Inside a farm robot's plastic box, the charge controller, main fuse and control board should be mounted and wired on the bench, then dropped in as one unit. The shelf that carries them stands on the box floor. Coordinates are from its centre, x across and y forward.

- Floor screws: M4 at x ±156, y ±71, driven from above.
- Controller: 102 × 95 mm, centred at (−90, −26), with M4 holes 92 × 85 mm apart.
- Fuse holder: centred at (−5, 64), with M4 holes 46 mm apart in x.
- Control board: 140 × 100 mm, centred at (70, −19). M3 supports are needed at x −65, 0 and 65 and y ±45 from its centre.
- Controller and board give off heat in a hot box, so air should reach their undersides.
- Every device must come off from above with the shelf in place.
- Loads are light, with vibration from rough floors. Twenty a year.

The devices need one flat plate with room beneath it for air and fastener ends. I fold it from 1.2 mm aluminium 5052: a top of 296 × 160 mm, turned down at both ends to 16 mm feet. The feet point outward, so a driver reaches the four floor screws from above.

The underside stands 10 mm off the floor. That clears the pressed-in nuts and screw tips, and lets air pass under the plate.

Devices must come off from above, so their threads stay in the sheet. Six 5.4 mm holes take M4 clinch nuts for controller and fuse, and six 4.2 mm holes take M3 standoffs for the board. Supports at the middle of the board's long edges stop it flexing when plugs are pushed in.

Large openings under the board and the controller let air reach them; a third lies ahead of the board. The sheet is laser-cut and folded feet first.

The part in build123d (millimetres):

```python
"""Shelf. Stands on a folded foot at each end; z = 0 is the box's floor."""

from build123d import *

SIDES = (1, -1)  # right, left
UP = Vector(0, 0, 1)
CLEAR = {3: 3.4, 4: 4.5, 5: 5.5, 6: 6.6, 8: 9}
CLINCH = {4: (5.4, 7.9, 2), 5: (6.4, 8.7, 2)}  # hole, body, height
STANDOFF_D = 4.2
SHEET = 1.2
DECK_Z = 233
BOX_T = 3
FLOOR_Z = DECK_Z + BOX_T
SHELF_X, SHELF_Y, SHELF_L, SHELF_W, SHELF_RISE, SHELF_FOOT, SHELF_EDGE = -15, -66, 296, 160, 10, 16, 9
SHELF_TOP = FLOOR_Z + SHELF_RISE + SHEET
CHARGER_X = -105
CHARGER_Y = -92
CHARGER_HOLES = (92, 85)
FUSE_X = -20
FUSE_Y = -2
FUSE_HOLES = 46
BOARD_X = 55
BOARD_Y = -85
BOARD_HOLES = [(x, y) for x in (-65, 0, 65) for y in (-45, 45)]


def corners(x, y, length, width):
    return [(x + i * length / 2, y + k * width / 2) for i in SIDES for k in SIDES]


SHELF_SCREWS = corners(SHELF_X, SHELF_Y, SHELF_L + SHELF_FOOT, SHELF_W - 2 * SHELF_EDGE)
CHARGER_SCREWS = corners(CHARGER_X, CHARGER_Y, *CHARGER_HOLES)
FUSE_SCREWS = [(FUSE_X + s * FUSE_HOLES / 2, FUSE_Y) for s in SIDES]
BOARD_SCREWS = [(BOARD_X + x, BOARD_Y + y) for x, y in BOARD_HOLES]


def folded(points, t):
    """Section of a folded sheet. One face runs through the points, the metal lies to its left, and the inside radius is t."""
    near = [Vector(p) for p in points]
    lefts = [UP.cross(b - a).normalized() for a, b in zip(near, near[1:])]
    mitres = [lefts[0], *((a + b) / (1 + a.dot(b)) for a, b in zip(lefts, lefts[1:])), lefts[-1]]
    far = [p + mitre * t for p, mitre in zip(near, mitres)]
    with BuildSketch() as section:
        Polygon(*near, *reversed(far), align=None)
        for k in range(1, len(near) - 1):
            inner, outer = (far[k], near[k]) if lefts[k - 1].cross(lefts[k]).Z > 0 else (near[k], far[k])
            fillet(section.vertices().sort_by_distance(inner)[0], t)
            fillet(section.vertices().sort_by_distance(outer)[0], 2 * t)
    return section.sketch


def holes(points, d, plane=Plane.XY):
    """Circles on a plane, to be extruded as holes."""
    with BuildSketch(plane) as pattern:
        with Locations(*points):
            Circle(d / 2)
    return pattern.sketch


half, high, plan = SHELF_L / 2, SHELF_TOP - FLOOR_Z, Plane.XY.shift_origin((-SHELF_X, -SHELF_Y, 0))
with BuildPart() as shelf:
    with BuildSketch(Plane.XZ):
        add(folded([(half + SHELF_FOOT, SHEET), (half, SHEET), (half, high), (-half, high), (-half, SHEET), (-half - SHELF_FOOT, SHEET)], SHEET))
    extrude(amount=SHELF_W / 2, both=True)
    ends = shelf.edges().filter_by(Axis.Z).group_by(Axis.X)
    fillet(ends[0] + ends[-1], 4)
    with BuildSketch(plan):
        for x, y, length, width in ((BOARD_X, BOARD_Y, 120, 74), (CHARGER_X, CHARGER_Y, 76, 70), (BOARD_X + 12, -8, 96, 22)):  # air gets under the board and the controller
            with Locations((x, y)):
                RectangleRounded(length, width, 8)
    extrude(amount=high, mode=Mode.SUBTRACT)
    for points, d in ((SHELF_SCREWS, CLEAR[4]), (CHARGER_SCREWS + FUSE_SCREWS, CLINCH[4][0]), (BOARD_SCREWS, STANDOFF_D)):
        extrude(holes(points, d, plan), high, mode=Mode.SUBTRACT)

result = shelf.part
```
